- Seals the joint between two aluminium housings at the rear of a motor against coolant and oil, to IP65.
- Datum: the motor's axis.
- Front housing: 112 mm square, corner radius 12. A round seat of 104 mm stands 0.8 mm above the surrounding land and carries the other housing, metal to metal.
- Three blind pockets of 11 mm open in that land, at radius 64.5 on the diagonals at 135, 225 and 315°. They must stay dry.
- Rear housing: flat face, 110.8 mm square at its edge because of draft. Near that edge two blind pockets of 8.4 mm open in it, at radius 66.5 on the diagonals at 225 and 315°.
- All screws lie inside the round seat.
- Temperature up to 80 °C; opened only for repair.
- 3,000 a year.

The seat already fixes the gap at 0.8 mm, so thickness sets the squeeze: 1 mm of sheet is pressed by 20%, however hard the screws are tightened. Nitrile rubber stands oil and coolant at 80 °C, and a steel-rule die cuts it flat.

A round ring close to the seat would seal the joint, but the corner pockets would lie outside it and fill with coolant. The gasket therefore follows the square edge.

Its outside is 110.8 mm, level with the smaller of the two housings, so nothing hangs out. The inside is 104.6 mm square, which leaves 0.3 mm beside the round seat, so that the rubber does not lie on it. That makes a band 3.1 mm wide, the same round the corners, with radii of 11.4 and 8.3 mm. At two corners the rear housing's pockets reach 0.1 mm over its inner edge, which leaves 3 mm to seal. Pressed to 0.8 mm, the band swells by about 0.4 mm inward and outward: it touches the seat's flank at the middle of each side, which does no harm, and stays within the front housing's edge. No screw passes through it, so it needs no holes.

CAD program (FreeCAD, mm):

```python
"""Housing gasket."""

import FreeCAD as App
import Part
from FreeCAD import Vector

BODY, BODY_CORNER = 112, 12
HALF = BODY / 2
GASKET = 1
SEAT_D = 104


def body_outline(inset=0.0):
    # square through the corner centres, grown outwards with round corners
    side = BODY - 2 * BODY_CORNER
    square = Part.makePlane(side, side, Vector(-side / 2, -side / 2, 0))
    return square.makeOffset2D(BODY_CORNER - inset)


outer = body_outline(0.6).extrude(Vector(0, 0, GASKET))
inner = body_outline(HALF - SEAT_D / 2 - 0.3).extrude(Vector(0, 0, GASKET))
gasket = outer.cut(inner)

result = gasket
Part.show(result)
```
